A clear door hangs on two hinges at the corner post of a sheet-metal cabinet. This is the half that stays on the post. Datum: the post's corner, where its side and front faces would meet; heights count from the part's middle.

- The post's bend has an outside radius of 4. An M4 thread sits in its front face, 11 from the side face; that face is 22 wide.
- Pin axis: upright, 6 outside the side face and 26 behind the front face. The pin is 3 x 24, and 9 of it belong in this part, without play.
- The shut door's pane lies 2 outside the side face and ends 18 behind the front face.
- The door's own leaf begins 9 from the middle; the other way there is room for 14.
- A leaning hand pulls the pin outward with 90 N.
- 1200 a year; solvent vapour.

Only 2 mm lie between post and pane, so what reaches back to the pin must be thin. I make it 1.6, which leaves 0.4 to the pane.

That strip decides the metal. 90 N on the pin, 22.8 from the start of the bend, gives 2050 N mm on a section 18 x 1.6: about 270 N/mm², before any twist. 6061 yields near 275, so I take 7075, at about 500.

The leaf wraps the corner: a 3 mm front plate takes the M4 screw, and the side strip lies on the post and stops the leaf from turning on that one screw. The inside radius of 3.2 clears the post's bend. A 9 mm knuckle is bored 0.01 under the pin.

The outline is constant over 18 mm, but 1200 pieces use only 22 m a year, too little for an extrusion die. It is milled and tumbled.

CAD program (FreeCAD, mm):

```python
"""Fixed leaf. Wraps the left post; the hinge pin is pressed half way into its knuckle on the bench.
x (to the right) and y (to the back) count from the cabinet's middle: the post's corner is at x = -160, y = -210. z = 0 is the part's middle."""

from math import hypot
import FreeCAD as App
import Part
from FreeCAD import Vector

Y = Vector(0, 1, 0)
Z = Vector(0, 0, 1)
CLEAR = {3: 3.4, 4: 4.5, 5: 5.5}
SIDE_X = 160
POST_X = 138
POST_Y = -210
HINGE_AT = (-166, -184)
KNUCKLE_R = 4.5
HINGE_H = 18
LEAF_T = 3
PIN_D = 3
POST_SCREW_X = 149
PIN_TIGHT = 0.01


def holes(body, d, depth, mouths, way):
    """Holes that start at the mouths and run along way."""
    for mouth in mouths:
        body = body.cut(Part.makeCylinder(d / 2, depth, Vector(*mouth), way))
    return body


(x, y), skin, nose = HINGE_AT, -SIDE_X - 1.6, POST_Y - LEAF_T
bottom = -HINGE_H / 2
plan = Part.makePolygon([Vector(px, py, bottom) for px, py in [
    (x, y - KNUCKLE_R), (skin, y - KNUCKLE_R), (skin, nose), (-POST_X, nose),
    (-POST_X, POST_Y), (-SIDE_X, POST_Y), (-SIDE_X, y + KNUCKLE_R), (x, y + KNUCKLE_R)]])
knuckle = Part.Arc(Vector(x, y + KNUCKLE_R, bottom), Vector(x - KNUCKLE_R, y, bottom), Vector(x, y - KNUCKLE_R, bottom))
leaf = Part.Face(Part.Wire(plan.Edges + [knuckle.toShape()])).extrude(Vector(0, 0, HINGE_H))

upright = [e for e in leaf.Edges if e.BoundBox.ZLength > HINGE_H / 2]
bends = [e for e in upright if abs(e.CenterOfMass.x - skin) < 0.1
         or hypot(e.CenterOfMass.x + SIDE_X, e.CenterOfMass.y - POST_Y) < 0.1]
leaf = leaf.makeFillet(3.2, bends)

leaf = holes(leaf, PIN_D - PIN_TIGHT, HINGE_H, [(x, y, HINGE_H / 2)], -Z)
leaf = holes(leaf, CLEAR[4], LEAF_T, [(-POST_SCREW_X, nose, 0)], Y)

result = leaf
Part.show(result)
```
